Two pins, one at each end, carry the lid of a laboratory vacuum chamber. The lid must be free to settle on its seal, so each pin floats up and down in a slot.

Datum: the end face of the lid's hinge leaf; outward is positive.

- Leaf, aluminium: bore 8.0 mm, 8 deep, then a 0.9 mm cone down to an M5 thread, full to 20.5 deep
- Fixed ear, 5 mm thick, from 0.5 to 5.5; slot 8.3 wide and 10.7 high
- Load: 100 N across the pin with the lid open; allow 400 N for a lid that is dropped open
- Goes in last, from outside, turned by the fingers, with thread locker
- Outside the chamber: traces of acid vapour, and 70% ethanol
- 2,000 a year

A round piece with a thread, needed in the low thousands, is a job for the lathe. 303 stainless turns well. It stands acid less well than 316, which I accept where only traces reach it.

The journal is 7.95 mm, free in the slot and close in the leaf's bore. It runs on 8 mm into the leaf, so the bore takes the bending and the thread only holds the pin in. With 400 N at the middle of the ear, 3 mm from the leaf, the journal sees 400 × 3 / 49 = 24 MPa. A thread of M5 at that place would see about eight times as much at its core.

Behind the journal a short cone seats in the leaf's, then come a relief and 8 mm of thread. The pin turns with the lid and rubs in the fixed ear, which could unscrew a thread that is only finger-tight, so thread locker must secure it.

Outside the ear the pin steps up to 9 mm, wider than the slot and 0.5 mm clear of the ear, which limits the lid's side play. A head of 12.5 mm, 6 mm long, stands 7 mm further out, where fingers can turn it.

The model, in build123d:

```python
"""Hinge pin."""

from build123d import *

BRACKET_T = 5
JOURNAL_D = 7.95
PORT_DEPTH = 8
PORT_CONE = 0.9
PIN_OUTLINE = [(5.75, 19), (6.25, 18.5), (6.25, 13.5), (5.75, 13), (4.5, 13), (4.5, BRACKET_T + 1), (JOURNAL_D / 2, BRACKET_T + 1), (JOURNAL_D / 2, -PORT_DEPTH)]
PIN_OUTLINE += [(r, -PORT_DEPTH - PORT_CONE - z) for r, z in [(2.5, 0), (1.9, 0), (1.9, 1.4), (2.5, 1.4), (2.5, 9.4), (1.9, 10)]]  # M5


def polygon(points, plane=Plane.XZ):
    return plane * Face(Wire.make_polygon(points))


def half_section(outline):
    """Closes a turned outline along its axis."""
    return polygon([(0, outline[0][1]), *outline, (0, outline[-1][1])])


with BuildPart() as pin:
    revolve(half_section(PIN_OUTLINE), Axis.Z)

result = pin.part
```
